- Flange of a welded box girder; it also carries a guide rail. Two girders, each with an upper and a lower flange, form a gantry beam.
- Datum: y from the girder's slot face; x from mid-span.
- End plates stand at x = ±2,260; the outer web's inner face is at y = 160.
- The flanges' facing sides are 840 apart.
- Rail: 4,000 long, 53 wide, its middle at y = 50, on a cast seat 80 wide and 6 thick. 66 M14 screws at 60 pitch reach 31 below the rail's foot.
- Load: a 25.5 kN carriage at mid-span, shared by both girders over a 5,190 span. Sag: 0.1 mm at most.
- 24 a year.

Sag decides the section, not strength. A flat of 160 x 40 fills the width from slot face to web and puts the flanges' centres 880 apart. Two girders then have 4 x 160 x 40 x 440² = 5.0e9 mm⁴ from the flanges alone, and 25.5 kN sags them by 0.07 mm.

S235 is as stiff as any stronger steel and welds easily. The flat is a stock size, so I only saw it to 4,520 and break the ends.

The rail's screws pass 6 mm of seat and hold in 25 mm of chord, nearly two diameters. Their row lies 50 from the slot edge, which is 30 off the flat's middle, and the 80 mm seat fits with 10 to spare at that edge.

All 66 threads are made through a jig after welding. Weld shrinkage over 4 m would otherwise spoil their pitch.

CAD program (CadQuery, mm):

```python
"""Chord. Here y counts from the flat's middle, so the slot face lies at y = -80; the rail's seat lies on z = 40."""

import cadquery as cq

EDGE_BREAK = 0.3
Y_RAIL_Y = 380
Y_RAIL_L = 4000
Y_RAIL_PITCH = 60
SLOT_HALF = 330
SLOT_END = 2260
CHORD_W = 160
CHORD_T = 40

CHORD_RAIL = Y_RAIL_Y - SLOT_HALF - CHORD_W / 2
length = 2 * SLOT_END
width = CHORD_W
thick = CHORD_T

flat = (
    cq.Workplane("XY")
    .box(length, width, thick, centered=(True, True, False))
    .faces(">Z")
    .workplane(origin=(0, CHORD_RAIL, thick))
    .rarray(Y_RAIL_PITCH, 1, Y_RAIL_L // Y_RAIL_PITCH, 1)
    .hole(14)
    .faces("<X or >X")
    .edges()
    .chamfer(EDGE_BREAK)
)

result = flat
```
